This contact takes the current from the top cap of a fuse link to a screw terminal above it. Sizes are from the centre of the link's top end, box upright.

- The cap is 10.3 mm across and 10 mm long. The link swings out forward, by hand, about an axis 22 mm below and 8 mm in front.
- A stainless U-spring, 4 mm wide, presses the contact onto the cap from both sides.
- The terminal's M5 screw stands 14 mm up and points to the rear. A clamp 9 mm long, with a window 10.6 mm wide, draws a copper pin forward. The pin's front face lies 14.5 mm behind the datum.
- The insulating housing is 15.3 mm wide inside.
- Current is 10 A in service and 15 A at most, in air of 60 °C.
- In one housing of four, a copper blade 6.5 mm wide lies between the screw and the contact. There up to 45 A from the other three links also crosses the contact, through its thickness, from the pin to the blade.
- 120,000 are wanted each year.

The contact must carry 15 A without adding much heat, so I use copper, tinned against tarnish. It is stamped and bent from 0.8 mm strip. The tail is 8 mm wide: 15 / (8 x 0.8) = 2.3 A/mm².

Where the blade lies, 45 A more crosses the tail, but only through its 0.8 mm. Even if it all passed under the M5 screw, through π/4 x 5² = 19.6 mm², the copper would give off just 45² x 0.021 x 0.0008 / 19.6 = 0.002 W. The heat at the clamped faces is to be measured, with all four links at 15 A.

Two jaws lap the cap by 5 mm. At their tips they stand 9.9 mm apart, so the cap spreads them by 0.4 mm. Warm copper slowly loses its spring, and the steel U-spring behind the jaws keeps up the pressure. The contact force is to be measured.

The cap enters from the front, where the jaws flare by 30° to a mouth of about 12 mm.

The web that joins the jaws stands 4.5 mm above the link. As the link swings out, its rear corner rises sqrt(25.6² − 5.25²) − 22 = 3.1 mm at the web's front edge, so it passes with 1.4 mm to spare.

From there the strip runs back and turns up into the terminal. The tail spans the clamp's full 9 mm, so the screw presses on copper backed by the pin.

CAD program (build123d, mm):

```python
"""Upper fuse clip. X points up and Y to the front; the centre of the link's top end lies at (16.5, 32, 0)."""

from math import cos, radians, sin, tan
from build123d import *

TERMINAL = 30.5
FUSE_D = 10.3
FUSE_L = 38
FUSE_FOOT = -21.5
FUSE_Y = 32
CLIP_T = 0.8
CLIP_R = 0.8
TAIL_W = 8
TAIL_Y = 17.5
RISERS = {1: 21, -1: 23.6}
JAW_Y, JAW_W, JAW_LAP, JAW_GRIP, JAW_FLARE, JAW_LIP = FUSE_Y + 0.5, 4.5, 5, 0.2, 30, 2  # holder 10x38
CAGE_L = 9


def strip(plane, points, radius, thickness, width):
    """A bent strip: its section swept along its middle line, which is rounded for the inner radius."""
    with BuildPart() as bent:
        with BuildLine(plane) as middle:
            FilletPolyline(*points, radius=radius + thickness / 2)
        with BuildSketch(Plane(middle.wire() @ 0, x_dir=plane.z_dir, z_dir=middle.wire() % 0)):
            Rectangle(width, thickness)
        sweep()
    return bent.part


def jaw_place(side):
    """On the inner face of a clip's riser, with X along the jaws and Y toward the side that the cap comes from."""
    return Pos(side * RISERS[side], JAW_Y) * (Rot(0, 180, 0) if side > 0 else Rot(180, 0, 0))


def jaw_line(side):
    """Middle line of one jaw; its tip is drawn into the fuse's cap by its grip."""
    cap = FUSE_FOOT + FUSE_L if side > 0 else -FUSE_FOOT
    return [(-CLIP_T / 2, (FUSE_D + CLIP_T) / 2 + 0.1), (RISERS[side] - cap + JAW_LAP, (FUSE_D + CLIP_T) / 2 - JAW_GRIP)]


def lip_line():
    """Middle line across a jaw, from its middle to the edge of the flared lip."""
    flare = radians(JAW_FLARE)
    knee = JAW_W / 2 + (CLIP_R + CLIP_T / 2) * tan(flare / 2)
    return [(0, 0), (knee, 0), (knee + JAW_LIP * cos(flare), JAW_LIP * sin(flare))]


def tail_line(side):
    riser, tail = side * (RISERS[side] + CLIP_T / 2), TAIL_Y + CLIP_T / 2
    return [(riser, JAW_Y), (riser, tail), (side * (TERMINAL + CAGE_L / 2), tail)]


def both_legs(leg):
    return [(x, -z) for x, z in leg[::-1]] + leg


side = 1

root, tip = (Vector(x, 0, z) for x, z in jaw_line(side))
along = (tip - root).normalized()
with BuildPart() as jaws:
    add(strip(Plane(tip - along * JAW_LAP / 2, x_dir=(0, 1, 0), z_dir=along), lip_line(), CLIP_R, CLIP_T, JAW_LAP))
    mirror(about=Plane.XY)
    add(strip(Plane.XZ, both_legs(jaw_line(side)), CLIP_R, CLIP_T, JAW_W))
with BuildPart() as clip:
    add([jaw_place(side) * jaws.part, strip(Plane.XY, tail_line(side), CLIP_R, CLIP_T, TAIL_W)])

result = clip.part
```
